- Keeps light out between a camera lens and the top of a dark chamber during ten-minute exposures.
- It lies in a round seat, 76 mm across and 4.5 mm deep, with a 50 mm aperture in the middle.
- The lens comes down from above. Its flat front rim, 48 to 66 mm across, stops 3.5 mm over the seat's floor.
- The lens hangs on its camera and is set by hand, so the seal may push back with no more than 5 N.
- It must not reach into the view.
- The lens is taken off now and then.
- 1,000 a year.

The lens must stay where its camera holds it, so the seal has to be far softer than anything round it. Black open-cell foam gives 2.5 kPa at 30% squeeze.

A 5 mm sheet pressed to 3.5 mm is squeezed by just that 30%, enough to follow small errors in how the lens is set. The ring is 75 mm across, an easy drop into the seat. Its hole is 54 mm, 2 mm back from the aperture's edge all round, so that squeezed foam stays out of the picture.

The lens rim covers the foam from 54 to 66 mm: 1,130 mm² x 2.5 kPa = 2.8 N, within the 5 allowed.

A flat ring with a 10.5 mm web cuts cleanly on a steel-rule die, which costs little at this volume.

CAD program (OpenSCAD, mm):

```openscad
// Lens seal.

$fn = 180;

FOAM = 5;
APERTURE = 50;
SEAT_D = 76;

eps = 0.01;

difference() {
    cylinder(d = SEAT_D - 1, h = FOAM);
    translate([0, 0, -eps])
        cylinder(d = APERTURE + 4, h = FOAM + 2 * eps);
}
```
